Two worm gearmotors drive a carton conveyor from the outside of its side beam. They cannot sit directly on it, so we need a part to go between; 60 a year.

Datum is the outer face of the beam's 4 mm web. The beam's flanges stand out 26 mm from it, and one gearbox sits too high to fit between them. The gearbox's mounting face has four M8 threads, 18 mm deep, on an 85 mm circle, and the web has matching 9 mm holes. In the middle the gearbox's hollow shaft, 40 mm in diameter, stands 4 mm proud of the face and turns. The motor lies crosswise and reaches 26 mm past the mounting face toward the beam.

The highest torque to hold is 90 N m. The drive shaft passes through, and gets longer with every millimetre you add.

Flanges and motor both ask for more than 26 mm. A spacer 40 mm thick leaves 14 mm at each, enough for the motor's cooling air and for paint, without a needlessly long shaft.

It is a ring, 105 mm outside, turned from a sawn slug of 6061 aluminium. Facing both ends in the lathe keeps them parallel, which keeps the gearbox square to the shaft. Aluminium cuts quickly and needs no paint.

The 48 mm bore clears the turning hub by 4 mm all round. Four 9 mm holes on the 85 mm circle, drilled in a jig, let M8 x 60 bolts pass from inside the beam and reach 16 mm into the gearbox; 5.5 mm of wall remains outside them. At 90 N m each bolt carries about 530 N sideways, which friction between the clamped faces holds.

CAD program (CadQuery, mm):

```python
"""Infeed drive spacer."""

import math
import cadquery as cq

CLEAR = {5: 5.5, 6: 6.6, 8: 9, 10: 11, 12: 13.5, 14: 16, 16: 17.5, 20: 24}  # ISO 273 medium, but wider for M14 and M20

# size 50, IEC 71
hub = 40
pcd = 85
screw = 8
length = 40

side = pcd / math.sqrt(2)

spacer = (
    cq.Workplane("XY")
    .circle((pcd + 20) / 2)
    .circle(hub / 2 + 4)
    .extrude(length)
    .faces("<Z or >Z")
    .edges()
    .chamfer(1)
    .faces(">Z")
    .workplane(origin=(0, 0, length))
    .rect(side, side, forConstruction=True)
    .vertices()
    .hole(CLEAR[screw])
)

result = spacer
```
